A robot's forearm rolls in a crossed roller bearing at the nose of its elbow housing. We need the ring that keeps the bearing in and holds the seal.

Datum: the nose's end face, z outward.

- The nose is 150 mm across, with six M6 threads, 13 deep, on a 128 circle, the first 30 degrees from x.
- The bearing's outer ring is 100 mm, its end flush with z = 0; the rollers' circle is 85. The housing's bore is chamfered to 101.
- The seal is 90 x 110 x 12. Its lip runs on a 90 mm sleeve that reaches from z = 2 to 19.
- A rotating flange starts at z = 19. At the joint's zero, the dimple in its rim stands on +x.

The hardest reversal tilts the bearing with 300 N m. The ring is exposed to paint and solvent, and must carry a mark for the joint's zero. Volume: 150 a year.

The ring must press on the bearing, not on the housing. So a lip of 99 mm touches at z = 0, and the face outside 101 mm stands back 0.3. All the screw force then reaches the bearing, and sealant fills the gap.

The seal sits in a 110 mm recess, 12 deep, in a ring 16 thick. That clears the rotating flange by 3 mm and leaves 3.7 mm of metal behind the seal's outer edge, which is the weak section. With 3 kN in each screw the lip carries 18 kN, or 59 N/mm, above the 47 that the tilting moment lifts with. The 3.7 mm then bends at about 155 MPa. Fully tightened M6 screws would bend it for good, so their torque has to be set.

I turn it from hollow bar of 304 stainless, which needs no paint beside a moving lip. It is 146 mm across, and the screw heads are sunk 7 mm. A dimple marks zero.

CAD program (CadQuery, mm):

```python
"""Bearing ring."""

import cadquery as cq

MARK = (3, 1)  # the zero mark's dimple: diameter, depth
CLEARANCE = {3: 3.4, 4: 4.5, 5: 5.5, 6: 6.6, 8: 9, 10: 11, 12: 13.5}
COUNTERBORE = {3: 6, 4: 7.5, 5: 9.5, 6: 11, 8: 15, 10: 18, 12: 20}
ROLL_BEARING = (70, 100, 13)
ROLL_SEAL = (90, 110, 12)
RING_D, RING_THICK, RING_CIRCLE = 146, 16, 128
RING_LIP, RING_RELIEF = 99, (101, 0.3)  # the lip clamps the roll bearing's outer ring; the face round it stays clear of the housing
RING_EDGE = 1  # chamfer on the square edges

NOSE_MOUTH = ROLL_BEARING[1] - 8
SEAT = RING_THICK - ROLL_SEAL[2]

# The half section (radius, z), with its square edges chamfered
RING_SECTION = [
    (RING_LIP / 2, 0),
    (RING_RELIEF[0] / 2, RING_RELIEF[1]),
    (RING_D / 2 - RING_EDGE, RING_RELIEF[1]),
    (RING_D / 2, RING_RELIEF[1] + RING_EDGE),
    (RING_D / 2, RING_THICK - RING_EDGE),
    (RING_D / 2 - RING_EDGE, RING_THICK),
    (ROLL_SEAL[1] / 2 + RING_EDGE, RING_THICK),
    (ROLL_SEAL[1] / 2, RING_THICK - RING_EDGE),
    (ROLL_SEAL[1] / 2, SEAT),
    (NOSE_MOUTH / 2 + RING_EDGE, SEAT),
    (NOSE_MOUTH / 2, SEAT - RING_EDGE),
    (NOSE_MOUTH / 2, RING_EDGE),
    (NOSE_MOUTH / 2 + RING_EDGE, 0),
]

# The zero mark's dimple, with a drill point
mark_d, mark_depth = MARK
ring_mark = (
    cq.Workplane("XZ")
    .polyline([(0, -mark_depth - 0.3 * mark_d), (mark_d / 2, -mark_depth), (mark_d / 2, 0), (0, 0)])
    .close()
    .revolve(360, (0, 0), (0, 1))
    .translate((ROLL_SEAL[1] / 2 + 5, 0, RING_THICK))
)

ring = (
    cq.Workplane("XZ")
    .polyline(RING_SECTION)
    .close()
    .revolve(360, (0, 0), (0, 1))
    .faces(">Z")
    .workplane(origin=(0, 0, RING_THICK))
    .polarArray(RING_CIRCLE / 2, 30, 360, 6)
    .cboreHole(CLEARANCE[6], COUNTERBORE[6], 7)
    .cut(ring_mark)
)

result = ring
```
